A steered drive wheel of an indoor robot hangs from its steering actuator by this piece. The datum is the wheel's centre. The tyre is 165 mm across and 48 wide. The actuator's output faces down 97.5 mm above the centre, with a 22 mm recess 2.5 deep, four M5 threads on a 36 mm circle and a 12 mm hollow shaft. The hub motor is held from one side only: its axle's shoulder lies 27 mm from the wheel's mid-plane, followed by 13 mm of oblong axle, 16 mm high and 12 across its flats, with ends of 6 mm radius, then an M12 thread. A 4 mm cable leaves the motor on that side, 22 mm above the axle, and must reach the hollow shaft. At worst the wheel carries 740 N upward and 100 N sideways at the floor. Everything must turn within 85 mm of the steering axis. Yearly need: 200.

With the axle held on one side, the piece becomes an L: a crown under the actuator and one leg beside the wheel. I mill it in one piece from 6061 and anodise it, so no joint lies in the bend.

The crown is 10 mm thick and clears the tyre by 5 mm; the leg is 14 mm thick and clears it by 3. The leg's slot, 12.2 x 16.2 mm, fits the axle's flats and takes the motor's torque. The cable passes through an 18 mm wide slot in the leg, goes up its outside, and returns to the hollow shaft along an 8.4 mm slot in the crown.

Beside the cable's slot the leg keeps 27.7 mm of width. Its bending moment there is 740 x 0.034 + 100 x 0.109 = 36 N m, or 40 MPa. The crown is worst at the screws nearest the leg, at about 65 MPa, still far below the alloy's yield of some 240. The screw heads sink 5 mm into the crown, away from the tyre.

CAD program (CadQuery, mm):

```python
"""Wheel fork. From the steering output down the wheel's inner side; the origin is the wheel's centre."""

import cadquery as cq

SLIP = 0.04
LEAD = 0.5
CLEAR = {5: 5.5}
SINK = {5: 9.2}

DECK_Z = 190
WHEEL = dict(d=165)
STEER = dict(out_pcd=36, face=10)
FORK = dict(inner=27, thick=14, crown=10, axle=16, flats=12)

top, outer = DECK_Z - STEER["face"] - WHEEL["d"] / 2, FORK["inner"] + FORK["thick"]

crown = (
    cq.Workplane("XY", origin=(0, -26, top - FORK["crown"]))
    .box(52, outer + 26, FORK["crown"], centered=(True, False, False))
    .edges("|Z").edges("<Y").fillet(24)
)

leg_plane = cq.Workplane("XZ", origin=(0, FORK["inner"], 0))
leg = (
    leg_plane
    .polyline([(-26, top - 20), (-20, -20), (20, -20), (26, top - 20), (26, top), (-26, top)])
    .close()
    .extrude(-FORK["thick"])
    .edges("|Y").edges("<Z").fillet(18)
)

# A pilot with a lead-in at its tip.
spigot = (
    cq.Workplane("XY", origin=(0, 0, top))
    .circle((22 - SLIP) / 2)
    .extrude(2)
    .faces(">Z").edges().chamfer(LEAD)
)

# Holes for cap screws, their heads sunk into the crown's underside
underside = cq.Workplane(cq.Plane((0, 0, top - FORK["crown"]), (1, 0, 0), (0, 0, -1)))
body = (
    crown.union(leg).union(spigot)
    .copyWorkplane(underside)
    .polarArray(STEER["out_pcd"] / 2, 45, 360, 4)
    .cboreHole(CLEAR[5], SINK[5], 5)
)

width = FORK["flats"] + 0.2
axle = leg_plane.slot2D(FORK["axle"] + 0.2, width, 90).extrude(-FORK["thick"])

# the motor's cable passes here
cable = leg_plane.center(0, 43).slot2D(34 + 18, 18, 90).extrude(-FORK["thick"])

# the motor cable's way to the hollow shaft
channel = (
    cq.Workplane("XY", origin=(0, (outer + 5) / 2, top - 18))
    .slot2D(outer + 5 + 8.4, 8.4, 90)
    .extrude(20)
)

result = body.cut(axle).cut(cable).cut(channel)
```
